- Holds a gear pinion's bearing sleeve in a robot's wrist housing and seals the shaft. Depths run inward from the housing's rear face.
- Housing: M32 × 1 thread, 20 mm deep.
- Sleeve: its flange, 30.5 mm across, has its back at 24 mm. A shim in front of it sets the gear, so the flange must be clamped hard.
- Shaft: 8 mm across down to 7 mm deep. Two nuts, 16 mm across flats, lie from 8.25 to 18.25 mm. A thrust bearing 24 mm across fills the rest. Shaft, nuts and most of the bearing turn.
- Seal: 8 × 16 × 5 mm lip seal, grease inside.
- Another casting closes over the rear face, so nothing may stand proud.
- The pinion pushes rearward with up to 2 kN.
- 1,200 a year.

The part has to press on a flange 24 mm down while nuts and a bearing turn inside it. That makes it a threaded sleeve, turned from C45 steel.

It is 23.5 mm long, so its back stays 0.5 mm under the housing's face. The M32 × 1 thread takes 17.5 mm of that. A nose of 30 mm then reaches past the thread to the flange. The inside is bored to 25 mm, which clears the 24 mm bearing by 0.5 mm all round and leaves about 3 mm of wall under the thread.

The nose bears on a ring from 25.6 to 29 mm after its chamfers, 146 mm². The pinion's 2 kN makes 14 MPa there.

At the back the bore narrows to 16 mm for 6 mm, which holds the 5 mm seal on the plain part of the shaft. Two 3 mm holes on a 24 mm circle take a pin spanner, since no hexagon could stand out.

CAD program (CadQuery, mm):

```python
"""Pinion gland. The housing's rear face is at z = -126, and z runs inward from there."""

import math
import cadquery as cq

FOREARM_LENGTH = 1100
DRILL_POINT = 140
LEAD_IN = 0.5
BORE_LEAD_IN = 0.3

FOREARM_END = 974
COUPLING_BORE = 8
WRIST_ROOT = FOREARM_END - FOREARM_LENGTH
REAR_THRUST_BEARING = (10, 24, 5.75)
PINION_SEAL = (COUPLING_BORE, 16, 5)
SLEEVE_BACK = -102
SLEEVE_FLANGE = (30.5, 3)
GLAND_THREAD = (32, 1)
GLAND_BACK = WRIST_ROOT + 0.5
GLAND_NOSE = SLEEVE_BACK - 6

thread_r = GLAND_THREAD[0] / 2
nose_r = (SLEEVE_FLANGE[0] - 0.5) / 2
seal_r = PINION_SEAL[1] / 2
seal_end = GLAND_BACK + PINION_SEAL[2] + 1
bearing_r = (REAR_THRUST_BEARING[1] + 1) / 2

# Outside and bore, as (radius, z), with a lead-in chamfer on each open corner
outside = [
    (thread_r - LEAD_IN, GLAND_BACK),
    (thread_r, GLAND_BACK + LEAD_IN),
    (thread_r, GLAND_NOSE - LEAD_IN),
    (thread_r - LEAD_IN, GLAND_NOSE),
    (nose_r, GLAND_NOSE),
    (nose_r, SLEEVE_BACK - LEAD_IN),
    (nose_r - LEAD_IN, SLEEVE_BACK),
]
bore = [
    (seal_r + BORE_LEAD_IN, GLAND_BACK),
    (seal_r, GLAND_BACK + BORE_LEAD_IN),
    (seal_r, seal_end - BORE_LEAD_IN),
    (seal_r + BORE_LEAD_IN, seal_end),
    (bearing_r, seal_end),
    (bearing_r, SLEEVE_BACK - BORE_LEAD_IN),
    (bearing_r + BORE_LEAD_IN, SLEEVE_BACK),
]
gland = cq.Workplane("XZ").polyline(outside + bore[::-1]).close().revolve(360, (0, 0, 0), (0, 1, 0))

# spanner holes
hole_d, hole_depth, hole_circle = 3, 3.5, 24
tip = hole_depth + hole_d / 2 / math.tan(math.radians(DRILL_POINT / 2))
drill = (
    cq.Workplane("XZ")
    .polyline([(0, 0), (hole_d / 2, 0), (hole_d / 2, hole_depth), (0, tip)])
    .close()
    .revolve(360, (0, 0, 0), (0, 1, 0))
)
for x in (hole_circle / 2, -hole_circle / 2):
    gland = gland.cut(drill.translate((x, 0, GLAND_BACK)))

result = gland
```
